- Holds the clamp for a robot's cable harness, above the place where the harness leaves the swing axis.
- Datum: swing axis, x to the rear, y to the right, z up from a machined pad.
- Pad threads: M8 at (-84, 84) and (-84, 122).
- A stop post of 66 mm diameter stands at (-27, 103) on an M16 stud. The part may lie under the post but must then give it a flat, solid seat.
- The harness clamp faces left at y = 58, with its M6 screw at x = -48, z = 132. The 28 mm bundle runs at z = 162.
- A motor's leads, 14 and 8 mm thick, run from (-51, 38) to (-123, 180) at about z = 44 and must pass freely.
- Harness pull: 100 N in any direction.
- Indoors, lint; 400 a year.

One folded sheet does this: a foot on the pad and a wall for the clamp. I laser-cut it from 4 mm S235 and bend it once, with a 5 mm inner radius. The foot is 108 mm wide and reaches to y = 140, so the whole 66 mm post stands on it. The post then helps to clamp the bracket, through a 17.5 mm hole for its stud, and two M8 screws hold the other side.

The wall rises to 175 mm, behind most of the clamp. The motor's leads cross it near x = -62, so I cut a window there, 64 x 86 mm with 8 mm corners. That leaves 44 mm of sheet beside it. A pull of 100 N at the bundle, 136 mm above the window's lower edge, stresses those strips to about 116 MPa on average, half of the yield point. Thinner sheet of 2.5 mm would reach about 300 and bend.

The part in CadQuery (millimetres):

```python
"""Harness bracket."""

import cadquery as cq

CLEARANCE_HOLES = {3: 3.4, 4: 4.5, 5: 5.5, 6: 6.6, 8: 9, 10: 11, 12: 13.5, 16: 17.5, 20: 22}

BRACKET_SCREW_SPOTS = [(-84, 84), (-84, 122)]
POST_SPOT = (-27, 103)
BRACKET_X, BRACKET_FOOT_Y, BRACKET_WALL_Y, BRACKET_HEIGHT, BRACKET_BEND = (-102, 6), 140, 62, 175, 5
BRACKET_WINDOW = (-92, -28, 26, 112, 8)
BRACKET_CLIP_SEAT = (-48, 132)  # x, z

sheet = 4
back = BRACKET_WALL_Y - sheet
bend_y, bend_z = BRACKET_WALL_Y + BRACKET_BEND, sheet + BRACKET_BEND

bracket = (
    cq.Workplane("YZ", origin=(BRACKET_X[0], 0, 0))
    .moveTo(bend_y, 0)
    .lineTo(BRACKET_FOOT_Y, 0)
    .lineTo(BRACKET_FOOT_Y, sheet)
    .lineTo(bend_y, sheet)
    .tangentArcPoint((BRACKET_WALL_Y, bend_z), relative=False)
    .lineTo(BRACKET_WALL_Y, BRACKET_HEIGHT)
    .lineTo(back, BRACKET_HEIGHT)
    .lineTo(back, bend_z)
    .tangentArcPoint((bend_y, 0), relative=False)
    .close()
    .extrude(BRACKET_X[1] - BRACKET_X[0])
)

x0, x1, z0, z1, radius = BRACKET_WINDOW
window = (
    cq.Workplane("XZ", origin=(0, BRACKET_WALL_Y, 0))
    .center((x0 + x1) / 2, (z0 + z1) / 2)
    .rect(x1 - x0, z1 - z0)
    .extrude(sheet)
    .edges("|Y")
    .fillet(radius)
)
post_hole = cq.Workplane("XY").pushPoints([POST_SPOT]).circle(CLEARANCE_HOLES[16] / 2).extrude(sheet)
screw_holes = cq.Workplane("XY").pushPoints(BRACKET_SCREW_SPOTS).circle(CLEARANCE_HOLES[8] / 2).extrude(sheet)
clip_hole = (
    cq.Workplane("XZ", origin=(0, BRACKET_WALL_Y, 0))
    .pushPoints([BRACKET_CLIP_SEAT])
    .circle(CLEARANCE_HOLES[6] / 2)
    .extrude(sheet)
)

result = bracket.cut(window).cut(post_hole).cut(screw_holes).cut(clip_hole)
```
